We need the lower flange material for the main girders of a rail-mounted sludge bridge: 72 pieces a year, for 24 girders. Each girder is 11,678 mm long between its end plates. Its web is 8 x 250 mm, made in two halves butted at midspan, and its top flange is 120 x 15 mm.

Measure across from the web's centreline. A track bar 40 mm wide is welded on top of your flange, 99.5 mm to the inner side, and a hopper trolley runs on it with up to 12 kN a wheel. On the outer side the flange should line up with the top flange's edge, at 60 mm. Cross members are welded underneath. The girder sees up to 70 kN m of bending, worst at midspan. Flat stock comes in 6 m lengths. The hall is damp.

The wheel runs well to one side of the web, so the flange bends crosswise as well as lengthwise. 12 kN at 95.5 mm from the web's face is 1.15 kN m. Spread over about 200 mm of flange, 15 mm of thickness gives 153 MPa; 10 mm would give 344. Lengthwise bending adds about 90 MPa in the other direction. S355 carries both and welds well.

The width is 200 mm: 60 mm outward to match the top flange and 140 mm inward. That leaves 20 mm beyond the track bar for its weld.

Two lengths per girder would put the butt at midspan, where bending is highest and the web is already joined. Three equal lengths of 3,893 mm move the butts to the thirds and fit 6 m stock. Each piece is a flat with no holes, bevelled at 30° underneath at both ends.

The bevels are there for the butts. At 15 mm thick, square ends can't be welded right through, and these joints carry the girder's tension. Each bevel is 13 mm deep and 7.5 mm long and leaves a 2 mm root face on top, so two ends make a 60° V. Weld the V, gouge out the root and weld it from the back, then grind that side flush, as the web and track bar sit on it. Join the three lengths before the cross members go on, as one of those lies only 14 mm from a butt.

The ends at the end plates have the same bevel, so all 72 pieces are alike. There the flange's underside is flush with the plate's lower edge, which leaves no room for a fillet below; the bevel gives that weld a groove instead.

The part in build123d (millimetres):

```python
"""Bottom flange, centred on its own middle: x along the girder, z up. The web's centreline lies 40 mm from that middle, toward the outer edge."""

from functools import cache
from build123d import *

def flat(w, h):
    return {"type": "rect", "w": w, "h": h}


BOTTOM_FLANGE = flat(200, 15)
BEVEL_L, BEVEL_H = 7.5, 13  # 30 degrees, for a 60 degree V at the butts; a root face of 2 is left on top
SIDE_PLATE_X = 5855
END_PLATE_T = 16
GIRDER_HALF = SIDE_PLATE_X - END_PLATE_T
FLANGE_L = 2 * GIRDER_HALF / 3
PLANES = {"X": Plane.YZ, "Y": Plane.ZX, "Z": Plane.XY}
CUT = Mode.SUBTRACT


def both(half):
    return (-half, half)


def mirrored(points):
    return [*points, *[(-u, v) for u, v in reversed(points)]]


def stock(section, axis, start, end):
    """A length of a stock section."""
    kind, w, h, wall = section["type"], section.get("w"), section.get("h"), section.get("wall")
    with BuildSketch(PLANES[axis].offset(start), mode=Mode.PRIVATE) as outline:
        if kind == "rect":
            Rectangle(w, h)
        elif kind == "box":
            RectangleRounded(w, h, section["r"])
            RectangleRounded(w - 2 * wall, h - 2 * wall, section["r"] - wall, mode=CUT)
        elif kind == "tube":
            Circle(section["d"] / 2)
            Circle(section["d"] / 2 - wall, mode=CUT)
        elif kind == "angle":
            Polygon((0, 0), (w, 0), (w, wall), (wall, wall), (wall, h), (0, h), align=None)
        else:
            Polygon(*mirrored([(w / 2, 0), (w / 2, h), (w / 2 - wall, h), (w / 2 - wall, wall)]), align=None)
    extrude(outline.sketch, end - start)


@cache
def make_bottom_flange():
    with BuildPart() as p:
        stock(BOTTOM_FLANGE, "X", *both(FLANGE_L / 2))
        end, low = FLANGE_L / 2, -BOTTOM_FLANGE["h"] / 2
        corners = mirrored([(end - BEVEL_L, low), (end, low), (end, low + BEVEL_H)])
        with BuildSketch(Plane.XZ):
            for bevel in (corners[:3], corners[3:]):
                Polygon(*bevel, align=None)
        extrude(amount=BOTTOM_FLANGE["w"] / 2, both=True, mode=CUT)
    return p.part


result = make_bottom_flange()
```
